Two of these stand on a welded pedestal and hold the plate that carries two air cylinders. Each machine uses a pair, so 80 a year. Datum: the rear edge of the cross member's top face, in the mid-plane of the upright; x forward, z up.

Below is the cross member, a steel plate 62 mm deep in x. The frame plate, 8 mm thick, lies against the rear face at x = 0. Its M8 screws sit at z = 37 and 97. A dowel, 6 x 16 mm, sits at z = 67 and stands 4.5 mm out. The seats of both uprights must lie in one plane after welding.

A head 56 mm in diameter travels beside the upright, its axis 44.5 mm from the mid-plane. The cylinders pull the frame plate rearward with up to 482 N per upright, centred at z = 67.

Strength is no issue: at the foot, 482 N x 67 mm on a 15 x 62 mm section gives about 3 MPa. The screws decide the thickness. M8 threads run into the plate's edge, and 15 mm leaves 3.5 mm of steel on each side of them. The passing head still clears by 9 mm.

The profile is laser cut from S235. It uses the full 62 mm of the cross member at the foot and tapers to 20 mm at the top, 115 mm up. Beside the upper screw it is still about 27 mm deep, enough for a 15 mm thread.

The blank carries extra stock on the rear edge. After welding, both seats are milled in one plane, then drilled, tapped and reamed. The dowel hole is 11.5 mm deep, which leaves 4.5 mm of the dowel standing out.

The part in FreeCAD (millimetres):

```python
"""Upright. The origin is the rear lower corner on one side face: x points forward, y up (the brief's z), and z through the thickness, with the brief's mid-plane at z = 7.5."""

import FreeCAD as App
import Part
from FreeCAD import Vector

X = Vector(1, 0, 0)
Z = Vector(0, 0, 1)
BOTH = (-1, 1)
M8 = (8, 1.25)


def tapped(at, along, thread, thread_depth):
    return (at, along, round(thread[0] - thread[1], 1), thread_depth + 2 * thread[1], "tap", thread, thread_depth)


AXIS_Z = 247
FRAME_SCREW_V = 30
UPRIGHT_T = 15
DOWEL_D = 6
DOWEL_L = 16
DOWEL_OUT = 4.5
CROSS_W = 62
CROSS_Z = 165
CROSS_T = 15
CROSS_TOP = CROSS_Z + CROSS_T
UPRIGHT_H, UPRIGHT_TOP_W = 115, 20
UPRIGHT_HOLES = [*[tapped(Vector(0, AXIS_Z - CROSS_TOP + s * FRAME_SCREW_V, UPRIGHT_T / 2), X, M8, 15) for s in BOTH],
                 *[(Vector(0, AXIS_Z - CROSS_TOP, UPRIGHT_T / 2), X, d, depth, kind, None, 0)
                   for d, depth, kind in ((DOWEL_D, DOWEL_L - DOWEL_OUT, "ream"), (DOWEL_D + 0.8, 0, "sink"))]]


def barrel_of(d, start, end, along, at):
    """A round feature, from start to end along a direction."""
    return Part.makeCylinder(d / 2, end - start, at + along * start, along)


def cut_holes(piece, holes):
    for at, along, d, depth, kind, thread, thread_depth in holes:
        if depth:
            piece = piece.cut(barrel_of(d, 0, depth, along, at))
        if kind in ("tap", "sink"):
            height = d * (0.5 if kind == "sink" else 0.3)
            piece = piece.cut(Part.makeCone(d / 2, 0, height, at + along * depth, along))
        if thread:
            piece = piece.cut(barrel_of(thread[0], 0, thread_depth, along, at))
    return piece


def upright_outline():
    return Part.Face(Part.makePolygon([Vector(0, 0, 0), Vector(CROSS_W, 0, 0), Vector(UPRIGHT_TOP_W, UPRIGHT_H, 0),
                                       Vector(0, UPRIGHT_H, 0), Vector(0, 0, 0)]))


piece = upright_outline().extrude(Z * UPRIGHT_T)
piece = cut_holes(piece, UPRIGHT_HOLES)

result = piece.removeSplitter()
Part.show(result)
```
